It closes the back of a powered wrist cartridge and carries the motor. Depths are measured backward from the shoulder in the body on which it seats.
- Body: 40 mm bore; three M2 countersunk screws come in radially at 80, 180 and 280 degrees, 2 mm deep.
- In front, a gear of 20.7 mm outside turns 0.3 mm ahead of the shoulder. Its hub, 9 mm bore and 12 mm outside, reaches 1.4 mm behind the shoulder, with a 14.5 mm snap ring on it.
- In the centre stands a contact stem with an M5 thread and an 8 mm foot at the shoulder's level.
- Motor behind: axis 13.5 mm off centre, 3 mm shaft, two M2 threads 5.2 mm either side of it. The shaft carries a pinion of 8.3 mm outside, which also turns 0.3 mm ahead of the shoulder.
- A circuit board and a cap are screwed on from behind with M2 screws at (12, ±13.5) and (-9, ±8.5), the motor lying toward +x. Their tips end 0.4 mm ahead of the shoulder.
- Torque from the motor: up to 1.1 N m.
- 150 a year.

A disc with holes: turned from 6061-T6, then drilled and tapped. The loads are small, since 1.1 N m over two screws 10.4 mm apart is about 110 N each.

Thickness comes from the rim. M2 threads enter it radially, and 4 mm leaves 1 mm of metal above and below them. The outside is 39.96 mm, a sliding fit in the body.

Gear and pinion run only 0.3 mm away, so nothing may stand proud beneath them. The pinion passes over the heads of the motor's screws, which are countersunk for that. The tips of the screws from behind stand 0.4 mm proud, but 1 mm outside the gear. A ring-shaped recess, 15.4 mm outside and 1.7 mm deep, clears the hub by 0.3 mm and lets the snap ring turn. It leaves an island of 8 mm at full height as a seat for the stem's foot, with the M5 thread through it.

The motor's shaft passes through a 4.2 mm hole, and four M2 threads take board and cap.

The model, in CadQuery:

```python
"""End plate. z points forward, to the gear: the body's shoulder is at z = 247.5, the plate's back at z = 243.5."""

import cadquery as cq

PITCH = {2: 0.4, 3: 0.5, 4: 0.7, 5: 0.8, 6: 1}
CLEARANCE = {2: 2.4, 3: 3.4, 4: 4.5}
SUNK_HEAD = {2: 4.48, 3: 6.72}         # ISO 10642
RUN = 0.04
LEAD_IN = 0.3


def centres(a, b):
    return a[0] * (a[1] + b[1]) / 2


ROTATOR_MOTOR = (16, 22, 17, 17, 3, 10, 5.2, 2)
ROTATOR_BACK = 243.5
END_PLATE_D, END_PLATE_TOP, END_PLATE_FLOOR = 40, ROTATOR_BACK + 4, ROTATOR_BACK + 2.3
END_SCREW_Z, END_SCREW_ANGLES, END_THREAD = ROTATOR_BACK + 2, (80, 180, 280), 3.6
ROTATOR_GEAR, ROTATOR_PINION = (0.5, 40, -0.3), (0.5, 14, 0.3)
ROTATOR_MOTOR_X = centres(ROTATOR_GEAR, ROTATOR_PINION)
HORSESHOE_HOLES = [(x, s * y) for x, y in ((12, 13.5), (-9, 8.5)) for s in (1, -1)]
MOTOR_SCREWS = [(ROTATOR_MOTOR_X, s * ROTATOR_MOTOR[6]) for s in (1, -1)]


def tapped(d, at, depth):
    """A blind thread along -x, with its core hole three pitches deeper."""
    return (
        cq.Workplane("YZ", origin=at)
        .circle(d / 2)
        .extrude(-depth)
        .moveTo(0, 0)
        .circle((d - PITCH[d]) / 2)
        .extrude(-(depth + 3 * PITCH[d]))
    )


plate = (
    cq.Workplane("XY", origin=(0, 0, ROTATOR_BACK))
    .circle((END_PLATE_D - RUN) / 2)
    .extrude(END_PLATE_TOP - ROTATOR_BACK)
    .faces("|Z")
    .edges()
    .chamfer(LEAD_IN)
    .faces(">Z")
    .workplane(origin=(0, 0, END_PLATE_TOP))
    .circle(15.4 / 2)
    .circle(8 / 2)
    .cutBlind(END_PLATE_FLOOR - END_PLATE_TOP)
    .pushPoints([(0, 0)])
    .hole(5)
    .pushPoints([(ROTATOR_MOTOR_X, 0)])
    .hole(4.2)
    .pushPoints(MOTOR_SCREWS)
    .cskHole(CLEARANCE[2], SUNK_HEAD[2], 90)
    .pushPoints(HORSESHOE_HOLES)
    .hole(2)
)

end_screw = tapped(2, (END_PLATE_D / 2, 0, END_SCREW_Z), END_THREAD)
for angle in END_SCREW_ANGLES:
    plate = plate.cut(end_screw.rotate((0, 0, 0), (0, 0, 1), angle))

result = plate
```
